At the front of the rock drill's feed beam we need an end piece that guides the drill string, takes the beam's contact with the rock, and anchors a rope. One per rig, 30 a year.

Heights are from the beam's underside, widths from its centreline. The beam's end is 290 wide and 150 high, with M10 threads at 123 to each side, at heights of 10 and 140. The drill string runs at 310, with a 51 mm bit. Behind the piece, two split guide halves close round the rod. They reach 84 to each side, and their M12 bolts are at 60 to each side, 28 above and below the rod. In front, a 102 mm nose tube surrounds the string, and two rock spikes stand 18 to each side, from −40 to 240, with their points at 200.

The spikes press on the rock with 33 kN. The rope's M20 adjuster pulls with up to 9 kN, 85 to one side at a height of 127. Expect water, grit and hard vibration.

The neighbours bolt or weld to its front or back, so the part is a flat plate: 20 mm S355, laser-cut and painted. S355 takes the welded nose and spikes.

The lower part is as wide as the beam and reaches 40 below it, to back the spikes over their full height. Above 200 the sides draw in to a round head of radius 95, centred at 340. It still covers the nose tube and the guide halves behind.

A 58 mm hole passes the 51 mm bit with 3.5 all round; the rod itself is guided by the split halves, which can be replaced. Their four M12 holes and the rope's M20 hole are tapped in the plate, so 20 mm also serves as thread length.

Four 11 mm holes take the beam's bolts. The spikes' points are 50 above the beam's top edge, so they lever on the lower pair: 33 kN × 50 / 140 = 12 kN, or 6 kN a bolt.

The part in FreeCAD (millimetres):

```python
"""Front guide."""

import math
import FreeCAD as App
import Part
from FreeCAD import Vector

CLEAR = {3: 3.2, 6: 6.6, 8: 9, 10: 11, 12: 13.5, 16: 17.5, 20: 22, 24: 26}
BEAM_HALF = 145
BEAM_END_BOLTS = [(y, z) for y in (-123, 123) for z in (10, 140)]
ROPE_Y = 85
RETURN_SHEAVE = (490, 127)
RETURN_ROPE_Z = RETURN_SHEAVE[1]
ROD_Z = 310
CENTRALISER_BOLTS = [(60, -28), (60, 28)]
SIDES = (-1, 1)


def polar(r, degrees):
    return Vector(0, r * math.cos(math.radians(degrees)), r * math.sin(math.radians(degrees)))


def sized(points, d):
    return [(u, v, d) for u, v in points]


def plate(t, outline, holes=()):
    """A flat piece, half of its thickness on each side of the plane."""
    face = Part.Face(outline)
    face.translate(Vector(-t / 2, 0, 0))
    part = face.extrude(Vector(t, 0, 0))
    drills = [Part.makeCylinder(d / 2, t + 2, Vector(-t / 2 - 1, u, v), Vector(1, 0, 0)) for u, v, d in holes]
    return part.cut(drills)


def guide_holes():
    """The bit passes the plate; the rod runs in the two halves of a centraliser."""
    return [(0, ROD_Z, 58), *((s * y, ROD_Z + z, 12) for y, z in CENTRALISER_BOLTS for s in SIDES)]


corners = [Vector(0, -BEAM_HALF, 200), Vector(0, -BEAM_HALF, -40), Vector(0, BEAM_HALF, -40), Vector(0, BEAM_HALF, 200)]

# The sloping sides run tangent to the round top
top, top_r = Vector(0, 0, ROD_Z + 30), 95
to_corner = corners[-1] - top
tangent = math.degrees(math.atan2(to_corner.z, to_corner.y) + math.acos(top_r / to_corner.Length))
right = top + polar(top_r, tangent)
left = top + polar(top_r, 180 - tangent)

outline = Part.Wire([
    *Part.makePolygon([left, *corners, right]).Edges,
    Part.Arc(right, top + polar(top_r, 90), left).toShape(),
])

result = plate(20, outline, [*guide_holes(), (ROPE_Y, RETURN_ROPE_Z, 20), *sized(BEAM_END_BOLTS, CLEAR[10])])
Part.show(result)
```
